- Covers the propeller nut at the stern of an underwater vehicle and lets the flow close behind the hub.
- Datum: the hub's aft face, mm aft on the shaft's axis.
- Hub: 50 diameter at this face.
- On the face lie a washer, 30 diameter and 6 thick, and an M12 nut, 18 across flats, which ends at 20.4.
- The shaft's M12 thread reaches to 46.
- It turns at 1,000 rpm both ways, and must not come loose when the propeller reverses.
- Comes off with hand tools to reach the nut. Sea water.
- Twelve a year.

The shaft's thread stands 25.6 mm proud of the nut, so the cone can screw straight onto it and needs no fastener of its own to hold it on. I turn it from acetal bar. It doesn't corrode, and it won't seize on a stainless thread.

A recess of 32 mm diameter and 22 mm depth clears washer and nut. Beyond it an M12 thread, 27 mm long, takes 24 mm of the shaft's end. An M4 set screw from the side, 28 mm from the face, bears on that thread and stops the cone from running off in reverse.

The outside starts flush with the hub at 50 mm diameter. It narrows by about 12.5° a side to 26 mm, then slopes more steeply to an end of 18 mm. The length of 60 mm leaves solid material behind the tapped hole.

The part in CadQuery (millimetres):

```python
"""Hub cone."""

import cadquery as cq

SHAFT_THREAD = 12
PROP_HUB_R = (35, 25)
HUB_CONE_L = 60
HUB_CONE_TIP_R = 9
HUB_CONE_ROOM = (32, 22)
PITCH = {3: 0.5, 4: 0.7, 5: 0.8, 6: 1, 8: 1.25, 10: 1.5, 12: 1.75, 16: 2}


def tapped(at, m, thread):
    """Cutter for a tapped hole, with its drill point; the plane's normal points out of the hole."""
    r = round(m - PITCH[m], 2) / 2
    depth = thread + 3 * PITCH[m]
    cutter = turn([(0, 1), (m / 2, 1), (m / 2, -thread), (r, -thread), (r, -depth), (0, -depth - 0.6 * r)])
    return cutter.val().moved(at.location)


def turn(points):
    """Round piece from the (radius, z) points of its half section."""
    return cq.Workplane("XZ").polyline(points).close().revolve(360, (0, 0), (0, 1))


HUB_CONE_OUTSIDE = [(PROP_HUB_R[1], 0), (HUB_CONE_TIP_R + 4, HUB_CONE_L - 6), (HUB_CONE_TIP_R, HUB_CONE_L)]
CONE_SET_Z = 28
SHAFT_END = cq.Plane(origin=(0, 0, HUB_CONE_ROOM[1]), xDir=(1, 0, 0), normal=(0, 0, -1))
SET_SCREW = cq.Plane(origin=(0, 20, CONE_SET_Z), xDir=(1, 0, 0), normal=(0, 1, 0))

cone = (
    turn([(0, 0), *HUB_CONE_OUTSIDE, (0, HUB_CONE_L)])
    .cut(cq.Workplane("XY").circle(HUB_CONE_ROOM[0] / 2).extrude(HUB_CONE_ROOM[1]))
    .cut(tapped(SHAFT_END, SHAFT_THREAD, 27))
    .cut(tapped(SET_SCREW, 4, 16))
)

result = cone
```
